Moving air and stray liquid upset the weigh cell, so it needs a cover, lowered over the finished cell. Datum: the pan's axis, with z = 0 on four M3 bosses at (±39, -35) and (±39, 60).

**Inside:** the cell with its wires reaches x = ±29, y = -53.2 to 76 and z = 54.7.

**Outside:** the calibration weight begins at y = -56, the main board at y = 82 and the housing's deck at z = 59.5. Below, a closed frame of ribs 3 mm wide stands on the chassis along x = ±39, y = -54.5 and y = 78.5, with its top at z = -0.3; it keeps air from passing under the cover.

**Passing through, never touching:**
- the pan's hub, 12.7 mm across, on the axis down to z = 56, and 1.5 mm lower under overload; the cell's load pin stands up inside it
- two arms of 1.5 mm sheet at x = ±23.25, from z = 22.5 to 31, through the front

A cable plug at the rear needs 13 mm of width at x = 0, from z = 49.5 upward.

It carries no load. Our brake bends no tighter than one sheet thickness inside. 3,000 a year.

At the front there are only 2.8 mm between the cell's screw heads and the calibration weight, so the wall has to be thin. I use 1 mm aluminium 5052, laser cut and bent with 1 mm inside radii. It carries nothing, and this alloy bends well.

The box is 64 mm wide, 134 mm long and 57 mm high. Its sides turn outward into flanges that lie on the bosses, so the screws can be reached from above once the cover is on. The end walls fold down from the roof and stop 0.2 mm short of the sides, which needs no welding.

The openings stay small, to keep air out:
- A 16 mm hole clears the hub by about 1.7 mm all round.
- Two slots 3.5 mm wide leave 1 mm on each side of the arms. They are open at the bottom, so the cover can come down over them.
- A 13 mm notch in the rear edge takes the plug.

The part in build123d (millimetres):

```python
"""Cell cover. Heights count from 16 mm below the bosses' tops: z = 16 here is the brief's z = 0."""

from math import radians, tan
from build123d import *

CUT = Mode.SUBTRACT
SHEET = 1.5  # the weight carrier's arms; the cover itself is 1 mm thick


def pair(x, *rest):
    return [(x, *rest), (-x, *rest)]


COLLAR_D = 18
CELL_Z = 16
CELL_FRONT = -50
LEVER_TOP = 39
SPACER_H = 10
CARRIER_SCREWS = pair(12, CELL_FRONT, 27)
COVER_SCREWS = [*pair(39, -35), *pair(39, 60)]
COVER_W = 64
COVER_FRONT = -55
COVER_REAR = 79
COVER_TOP = 73
CELL_BOARD_Z = CELL_Z + LEVER_TOP + SPACER_H
CARRIER_W = 48


def both_sides(half):
    return [*half, *[(-p[0], *p[1:]) for p in half[::-1] if p[0]]]


def block(x0, x1, y0, y1, z0, z1, mode=Mode.ADD):
    with Locations(((x0 + x1) / 2, (y0 + y1) / 2, (z0 + z1) / 2)):
        Box(abs(x1 - x0), abs(y1 - y0), abs(z1 - z0), mode=mode)


def posts(places, d, z0, z1, draft=0, mode=Mode.ADD):
    """Round bosses or holes, d across at z1 and widening toward z0."""
    for x, y, *_ in places:
        axis, length = Plane((x, y, z0), z_dir=(0, 0, z1 - z0)), abs(z1 - z0)
        add(Solid.make_cone(d / 2 + length * tan(radians(draft)), d / 2, length, axis) if draft else Solid.make_cylinder(d / 2, length, axis), mode=mode)


def bent(path, t, plane, start, end):
    """Sheet along a middle line with square bends."""
    with BuildSketch(plane.offset(start)) as section:
        with BuildLine():
            FilletPolyline(*path, radius=1.5 * t)
        trace(line_width=t)
    extrude(section.sketch, end - start, dir=plane.z_dir)


x, top, foot, corner = COVER_W / 2 - 0.5, COVER_TOP - 0.5, CELL_Z + 0.5, COVER_TOP - 3
front, rear = COVER_FRONT + 0.5, COVER_REAR - 0.5
with BuildPart() as cover:
    bent(both_sides([(COVER_SCREWS[0][0] + 5, foot), (x, foot), (x, top)]), 1, Plane.XZ, -COVER_REAR, -COVER_FRONT)
    for y in (front, rear):
        block(-COVER_W, COVER_W, y - 1.5, y + 1.5, corner, COVER_TOP, CUT)
        block(0.7 - x, x - 0.7, y - 0.5, y + 0.5, CELL_Z, corner)
    bent([(front, CELL_Z), (front, top), (rear, top), (rear, CELL_Z)], 1, Plane.YZ, 1.5 - x, x - 1.5)
    for arm, _ in pair((CARRIER_W - SHEET) / 2, 0):  # the weight carrier's arms pass here
        block(arm - 1.75, arm + 1.75, front - 1, front + 1, CELL_Z, CELL_Z + CARRIER_SCREWS[0][2] + 5, CUT)
    block(-6.5, 6.5, rear - 4, rear + 1, CELL_BOARD_Z + 0.5, COVER_TOP, CUT)  # the plug fills this
    posts([(0, 0)], COLLAR_D - 2, COVER_TOP - 1, COVER_TOP, mode=CUT)
    posts(COVER_SCREWS, 3.4, CELL_Z, CELL_Z + 1, mode=CUT)

result = cover.part
```
